This is the bar that a person grasps to carry one end of a charcoal grill, always cold. It joins two arms of 20 mm square tube, whose centre lines are 150 mm apart and lie level; the corners are right-angled and welded all round. The load is half the grill's weight, up to 150 N, in the middle of the bar. A post stands 37 mm behind it, so the hand goes round the bar from outside. The finished frame is painted and stays out in the rain. Needed: 2,000 a year.

The bar has to fill the hand and meet the arms cleanly, so I continue their section: 20 x 20 x 2 mm S235 tube with 3 mm rounded corners. Both ends are mitred at 45 degrees. The bar is 170 mm long on its outer side, and there are 130 mm between the arms, enough for a gloved hand.

With 150 N in the middle of a 150 mm span, the moment is 5.6 N m and the stress about 8 MPa.

Once the corners are welded, the tubes form a closed hollow. A 5 mm hole in the middle of the underside lets hot air out during welding and water out afterwards, and it cannot collect rain from above. The bar is bare painted steel with no sleeve, which is acceptable only because nobody carries the grill hot.

CAD program (CadQuery, mm):

```python
"""Handle grip."""

import cadquery as cq

WALL = 2  # of the tube
TUBE_R = 3  # outside corner of all tubes
VENT_D = 5  # vents and drains closed tubes
HANDLE = 20
HANDLE_W = 170


def tube(length, width, height):
    """A closed-section tube along x, centred on the origin."""
    bore = (
        cq.Workplane("XY")
        .box(length, width - 2 * WALL, height - 2 * WALL)
        .edges("|X")
        .fillet(TUBE_R - WALL)
    )
    return cq.Workplane("XY").box(length, width, height).edges("|X").fillet(TUBE_R).cut(bore)


# 45 degree mitres at both ends, the long side at +y
mid = (HANDLE_W - HANDLE) / 2
mitred = (
    cq.Workplane("XY")
    .polyline(
        [
            (-mid + HANDLE, -HANDLE),
            (mid - HANDLE, -HANDLE),
            (mid + HANDLE, HANDLE),
            (-mid - HANDLE, HANDLE),
        ]
    )
    .close()
    .extrude(HANDLE, both=True)
)

vent = cq.Workplane("XY", origin=(0, 0, -HANDLE / 2)).circle(VENT_D / 2).extrude(WALL)

result = tube(HANDLE_W, HANDLE, HANDLE).intersect(mitred).cut(vent)
```
